This is the fixed centre of an outrunner motor on a spraying drone, carrying stator and bearings under 250 N of lift and 8.5 N m of torque. Heights are from the flat housing it stands on: four M4 screws come up at (±10, ±27.5) mm and reach 9 mm into it; two 12 x 28 x 8 mm bearings lie with their lower faces at 7 and 30 mm, the lower taking the lift upward and the upper sliding on a wave washer that needs 1.4 mm beneath it; the stator, 36 mm bore and 96 mm outside, sits from 18 to 34 mm with coils 3 mm beyond each face. A 104 mm rotor spins round it from 12.5 mm up, air must get to the windings, their three sleeved leads, 5 mm thick and 7 mm apart, come down side by side 41 mm from the axis on the -x side, and 1,800 are needed a year.

Everything here is round and has to share one axis, so I turn it from 6061 bar, then mill the vents and tap the screw holes.

A 36 mm post carries the stator, which rests on a 42 mm step at 18 mm. The bearing seats are 28.03 mm, with a 25 mm bore between them. The lower seat ends in a shoulder at 15 mm, against which the lift pulls its bearing. The upper seat starts at 28.6 mm and leaves the 1.4 mm for the wave washer. The post's wall at the upper seat is 4 mm.

The foot is 68 mm across and 9 mm high, enough for the screws' full engagement. At 29 mm from the axis each screw carries 8.5 / 0.029 / 4 = 73 N of torque load. Above the foot, a 2.5 mm disc as wide as the rotor shields the windings from below and stops 1 mm under the spinning edge. Six curved slots, 11 mm wide, let in the air, and the one on the -x side also lets the leads out.

The part in build123d (millimetres):

```python
"""Motor base. It stands on z = 0, the housing's top; CLAMP_TOP, STATOR_Z and BEARING_Z count from the axis of the arm's tube, 43 mm lower."""

from build123d import *

CLAMP_TOP = 25
CASE_W = 64
CASE_H = 18
CASE_SIDE = 9
CASE_SCREWS, MOTOR_SCREWS = ([(x, s * (CASE_W - CASE_SIDE) / 2) for x in row for s in (1, -1)] for row in ((-68, 40), (-10, 10)))  # the housing's own screws, then the four that hold this part
MOTOR_Z = CLAMP_TOP + CASE_H
MOTOR_D = 104
STATOR_Z = 61
FOOT_D, FOOT_H, SHIELD_T, POST_D, POST_H, VENT_R, VENT_W = 68, 9, 2.5, 36, 38, 41, 11
BEARING = (12, 28, 8)
BEARING_Z = (50, 73)
WAVE_ROOM = 1.4
BASE = (Align.CENTER, Align.CENTER, Align.MIN)
CUT = Mode.SUBTRACT


def turned(profile, axis=Axis.Z):
    """A solid of revolution through (radius, place along the axis)."""
    across = Vector(0, 1, 0) if axis == Axis.X else Vector(1, 0, 0)
    return Solid.revolve(Face(Wire.make_polygon([across * r + axis.direction * h for r, h in profile])), 360, axis)


def motor_base_profiles():
    """Outside and bore from the post's end, then outside and bore from the foot."""
    post, rim, seat, shield = POST_D / 2, MOTOR_D / 2, BEARING[1] / 2 + 0.015, FOOT_H + SHIELD_T  # seats 28 F7
    low, high, ledge = BEARING_Z[0] + BEARING[2] - MOTOR_Z, BEARING_Z[1] - WAVE_ROOM - MOTOR_Z, STATOR_Z - MOTOR_Z
    return ([(post - 0.6, POST_H), (post, POST_H - 0.6), (post, ledge), (post + 3, ledge), (post + 3, shield), (rim, shield), (rim, FOOT_H + 0.5)],
            [(seat + 0.4, POST_H), (seat, POST_H - 0.4), (seat, high), (seat - 1.5, high), (seat - 1.5, low)],
            [(FOOT_D / 2 - 0.5, 0), (FOOT_D / 2, 0.5), (FOOT_D / 2, FOOT_H), (rim - 0.5, FOOT_H), (rim, FOOT_H + 0.5)],
            [(seat + 0.6, 0), (seat, 0.6), (seat, low), (seat - 1.5, low)])


def arc_slots(radius, width, count, arc):
    with BuildSketch() as slots:
        with BuildLine(mode=Mode.PRIVATE):
            middle = CenterArc((0, 0), radius, -arc / 2, arc)
        with PolarLocations(0, count):
            SlotArc(middle, width)
    return slots.sketch


def base_vents():
    return arc_slots(VENT_R, VENT_W, 6, 32)


post, top_bore, foot, foot_bore = motor_base_profiles()
with BuildPart() as part:
    add(turned([*post, *foot[-2::-1], *foot_bore, *top_bore[-2::-1]]))
    extrude(base_vents(), POST_H, mode=CUT)
    with Locations(*MOTOR_SCREWS):
        Cylinder(4 / 2, FOOT_H + SHIELD_T, align=BASE, mode=CUT)

result = part.part
```
